- The tail of a running toy lizard. It swings freely, 20° each way, as the body rocks.
- Datum: the upright tail pivot at hip height; x rearward, z up, mm.
- It is carried by a rigid insert: an oval plate, 26.2 wide, 28.2 high and 2.3 thick, front face at x 16.6, centred at z 4.8. Cross-shaped fins behind it reach x 32.5 and taper with the plate. Rim and fins follow an axis that falls 5.6° toward the rear, and the upper half of the front face leans back with it. A slim arm joins the plate to the pivot.
- The body's tapered rear end reaches x 8; at x 5 it is 21 wide, at x 0.5 about 29.
- The tip should end between x 180 and 190, to give the toy its length.
- Fitted by hand, without tools or glue, and not to come off in play.
- Kept light, so that the toy's weight stays near its hind axle.
- 100,000 a year; indoor use.

A tail that pushes on by hand and then stays calls for a soft material with a lip. I choose TPE, moulded over one long core.

The bore's seat is 26 x 28 mm, 0.2 mm smaller than the plate, so it sits without rattle. In front of the plate a 1.8 mm wide lip is 0.8 mm tighter all round. It stretches over the plate and closes behind it, and the same stretch lets the core be stripped out.

Solid, the tail would weigh about 55 g at 1 g/cm³. The bore runs 130 mm past the seat and removes roughly two thirds of that. It is straight and tapered, so the core draws out in one pull. The last 39 mm or so are solid and can curl upward.

The mouth starts at x 6 and laps over the body's end by 2 mm. It is about 31 mm wide inside, against the body's 18 mm there. A mouth that starts at x 5 is not quite enough: at 20° its leading side moves forward to about x 0.5, where the body is about 29 mm wide, its lower flank overlaps the body by about 0.2 mm, and the tail rubs just before its full swing. The 1 mm cut back leaves over 0.5 mm of clearance there.

CAD program (CadQuery, mm):

```python
"""Tail. X runs from the hip axle here: the tail pivot, the brief's datum, stands at x 35.5."""

import math
import cadquery as cq

SCALE_DEPTH, SCALE_GROOVE = 0.3, 0.6  # the grooves between the scales
TAIL = (
    (40.5, 16.5, -12, 23, 5, 2.1, 2.1, 0), (55, 15.5, -11.5, 21, 4, 2.1, 2.1, 0), (72, 13.5, -10, 17, 3, 2.1, 2.1, 0), (90, 12, -9.5, 13.5, 1.5, 2, 2, 0),
    (115, 10, -12, 8.5, -2, 2, 2, 0), (140, 8, -13.5, 3.5, -5, 2, 2, 0), (165, 6, -14, 0.5, -7, 2, 2, 0), (181, 4.3, -12.5, 0.5, -6, 2, 2, 0),
    (194, 3.5, -8.5, 2.5, -3, 2, 2, 0), (206, 2.8, -2, 6.5, 2, 2, 2, 0), (217, 2, 5, 11.5, 8.5, 2, 2, 0), (220, 0.8, 9, 11.5, 10.2, 2, 2, 0))
TAIL_CREST = ((40.6, 24), (44.5, 26.5), (51.5, 25.5), (58.5, 24), (65.5, 22.5), (72.5, 20.5), (77.5, 19), (82, 17.5))
TAIL_SCALES, TAIL_SCALE_PITCH, TAIL_SCALE_Y = (43, 190), 7, 2.8  # the scales stop short of the spine
MOUTH_X = 41.5  # the skin is cut off here, to clear the body at full swing
BORE_AT, BORE_DROOP = (52, 4.8), 5.6  # the hollow's straight axis
TAIL_BORE = ((-14, 15.75, 16.3), (-5, 14.7, 15.5), (-2, 12.2, 13.2), (-0.2, 12.2, 13.2), (0, 13, 14), (18, 11.9, 12), (35, 10.5, 9.4), (60, 8.6, 8.2), (100, 5.5, 4.9), (130, 2.7, 2.8))  # along it: half width, half height


def even(rows, count, steps):
    """Rows at even steps, on curves that pass through the given ones and never overshoot them."""
    rates = [[(v - u) / h for u, v in zip(a, b)] for a, b, h in zip(rows, rows[1:], steps)]
    slopes = [rates[0], *([2 * p * q / (p + q) if p * q > 0 else 0 for p, q in zip(a, b)] for a, b in zip(rates, rates[1:])), rates[-1]]
    out = []
    for i in range(count):
        s, k = i * sum(steps) / (count - 1), 0
        while k < len(steps) - 1 and s > steps[k]:
            s, k = s - steps[k], k + 1
        t, h = s / steps[k], steps[k]
        out.append([(1 + 2 * t) * (1 - t) ** 2 * a + t * (1 - t) ** 2 * h * p + t * t * (3 - 2 * t) * b + t * t * (t - 1) * h * q
                    for a, b, p, q in zip(rows[k], rows[k + 1], slopes[k], slopes[k + 1])])
    return out


def stations(rows, count):
    return even(rows, count, [math.hypot(b[0] - a[0], max(abs(v - u) for u, v in zip(a[1:4], b[1:4]))) for a, b in zip(rows, rows[1:])])


def row_at(rows, x):
    fine = stations(rows, 200)
    k = min(max(sum(r[0] <= x for r in fine), 1), len(fine) - 1)
    return [u + (v - u) * (x - fine[k - 1][0]) / (fine[k][0] - fine[k - 1][0]) for u, v in zip(fine[k - 1], fine[k])]


def section(x, half, bottom, top, mid, n_top, n_low, lean):
    """The outline across X: two arches that meet at the widest line."""
    edges = []
    for high, power, slope in ((top - mid, n_top, lean), (bottom - mid, n_low, min(lean, 0.02))):
        inward, turns = slope * abs(high), [k * math.pi / 200 for k in range(201)]
        rise = [math.sin(t) ** (2 / power) if 0 < k < 200 else 0 for k, t in enumerate(turns)]
        fine = [cq.Vector(x, (half - inward * r) * math.copysign(abs(math.cos(t)) ** (2 / power), math.cos(t)), mid + high * r) for t, r in zip(turns, rise)]
        run = [0]
        for a, b in zip(fine, fine[1:]):
            run.append(run[-1] + (b - a).Length)
        points = [fine[0]]
        for k in range(1, 10):
            s = run[-1] * k / 10
            i = sum(u <= s for u in run) - 1
            points.append(fine[i] + (fine[i + 1] - fine[i]) * ((s - run[i]) / (run[i + 1] - run[i])))
        points.append(fine[-1])
        ways = [cq.Vector(0, -inward, way * high).normalized() * (run[-1] / 10) for way in (1, -1)]
        edges.append(cq.Edge.makeSpline(points, tangents=ways, parameters=list(range(11)), scale=False))
    return cq.Wire.assembleEdges(edges)


def body(rows, wall=0):
    """A smooth solid through the rows; with a wall, the room inside it."""
    if wall:
        fine, inner = stations(rows, 120), []
        for before, r, after in zip([fine[0], *fine], fine, [*fine[1:], fine[-1]]):
            half, bottom, top = (r[i] + way * wall * math.hypot(1, (after[i] - before[i]) / (after[0] - before[0])) for i, way in ((1, -1), (2, 1), (3, -1)))
            if rows[0][0] + wall <= r[0] <= rows[-1][0] - wall and half > 1.5 and top - bottom > 3:
                inner.append((r[0], half, bottom, top, min(max(r[4], bottom + 1.2), top - 1.2), *r[5:]))
        rows = inner
    return cq.Solid.makeLoft([section(*r) for r in stations(rows, 24)])


def oval(centre, u, v):
    points = [centre + u * math.cos(k * math.pi / 6) + v * math.sin(k * math.pi / 6) for k in range(12)]
    return cq.Wire.assembleEdges([cq.Edge.makeSpline(points, periodic=True, parameters=list(range(13)))])


def crest(rows, tips, sunk=1.2):
    """A row of teeth along the spine, each rising from the foot of the one before to its tip."""
    teeth = []
    for (x0, _), (x1, z1) in zip(tips, tips[1:]):
        ends = []
        for x, z, rake in ((x0 + 0.2, row_at(rows, x0)[3] + 0.9, 0), (x1, z1, 0.9)):
            foot = row_at(rows, x)[3] - sunk
            half = 0.45 + 0.28 * (z - foot)
            ends.append(cq.Wire.makePolygon([cq.Vector(x + rake, -half, foot), cq.Vector(x + rake, half, foot), cq.Vector(x, 0.45, z), cq.Vector(x, -0.45, z)], close=True))
        teeth.append(cq.Solid.makeLoft(ends, True))
    return cq.Workplane("XY").newObject(teeth)


BORE_PLANE = cq.Plane(
    origin=(BORE_AT[0], 0, BORE_AT[1]),
    xDir=(0, 1, 0),
    normal=(math.cos(math.radians(BORE_DROOP)), 0, -math.sin(math.radians(BORE_DROOP))),
)


def tail_bore(rows):
    ovals = [oval(cq.Vector(0, 0, s), cq.Vector(half, 0, 0), cq.Vector(0, high, 0)) for s, half, high in rows]
    return cq.Solid.makeLoft(ovals, True).moved(cq.Location(BORE_PLANE))


first, last = TAIL_SCALES
spots = [(x, TAIL[0][4]) for x in range(first - 2 * TAIL_SCALE_PITCH, last + TAIL_SCALE_PITCH, TAIL_SCALE_PITCH)]
lattice = (
    cq.Sketch()
    .push(spots)
    .rect(SCALE_GROOVE, 80, angle=45)
    .rect(SCALE_GROOVE, 80, angle=-45)
    .reset()
    .polygon([(first, -14), (last, -16), (last, 6), (140, 6), (first, 26), (first, -14)], mode="i")
    .clean()
)
grooves = (
    cq.Workplane("XZ", origin=(0, -TAIL_SCALE_Y, 0))
    .placeSketch(lattice)
    .extrude(20)
    .cut(cq.Workplane(obj=body(TAIL, SCALE_DEPTH)))
)

result = (
    cq.Workplane(obj=body(TAIL))
    .union(crest(TAIL, TAIL_CREST))
    .cut(cq.Workplane(obj=tail_bore(TAIL_BORE)))
    .cut(cq.Workplane("XY", origin=(MOUTH_X - 10, -20, -20)).box(10, 40, 50, centered=False))
    .cut(grooves.add(grooves.mirror("XZ")))
)
```
